The deck of a mobile robot overhangs its cabinet at both ends, and a plate closes each overhang from below; that makes 200 a year. Measure x from the vehicle's middle and y from its centreline. The plate lies inside a sheet rim whose inner outline is 1,597 x 797 mm with 78.5 mm corner radii. It rests on the top edge of the cabinet's end wall, whose outer face is at x = 485 and whose 80 mm corners begin at x = 405. A cross tube above has M4 threads facing down at x = 620, y = 0 and ±300; they help carry an end cover of about 10 kg, welded up with some misfit. A wireless aerial with an M16 stud hangs below at (720, 220), clear of the metal. Warm air from the cabinet must leave through the plate, outside the end wall.

This is a flat closing plate with little load: 10 kg on three screws is about 33 N each. So it is 1.5 mm DC01, laser-cut with no bends, then welded to the rim and coated with it.

The outer edge follows the rim's inside. The inner edge is a straight cut at x = 405, where the wall's corners begin, so the plate covers the whole rounded end of the wall and no more. It comes to 393.5 x 797 mm.

The screw holes are 5.2 mm for M4. That leaves 0.6 mm all round for what the welding pulls. The aerial's hole is 16.3 mm.

For the air there are five slots of 240 x 6 mm between x = 520 and 574, just outside the wall, 7,200 mm² in all. They face the floor, so nothing falls in.

The part in FreeCAD (millimetres):

```python
"""Soffit."""

import FreeCAD as App
import Part
from FreeCAD import Vector

DECK_L = 1600
DECK_W = 800
CORNER_R = 80
BASE_L = 970
SHEET = 1.5
BEARER_X = 620
SOFFIT_SCREW_Y = (-300, 0, 300)
AERIAL_AT = (720, 220)  # under each soffit


def brick(xs, ys, zs):
    size = [abs(b - a) for a, b in (xs, ys, zs)]
    return Part.makeBox(*size, Vector(min(xs), min(ys), min(zs)))


def holes(points, d, depth):
    return [Part.makeCylinder(d / 2, depth, Vector(x, y, 0)) for x, y in points]


inner_x = BASE_L / 2 - CORNER_R
outer_x = DECK_L / 2 - SHEET
half_w = DECK_W / 2 - SHEET

plate = brick((inner_x, outer_x), (-half_w, half_w), (0, SHEET))
# upright edges at the outer end
corners = [
    e for e in plate.Edges
    if abs(e.CenterOfMass.z - SHEET / 2) < 0.01 and abs(e.CenterOfMass.x - outer_x) < 0.01
]
plate = plate.makeFillet(CORNER_R - SHEET, corners)

cuts = holes([(BEARER_X, y) for y in SOFFIT_SCREW_Y], 5.2, SHEET)
cuts += holes([AERIAL_AT], 16.3, SHEET)
cuts += [brick((x, x + 6), (-120, 120), (0, SHEET)) for x in range(520, 580, 12)]  # air outlet

result = plate.cut(cuts).removeSplitter()
Part.show(result)
```
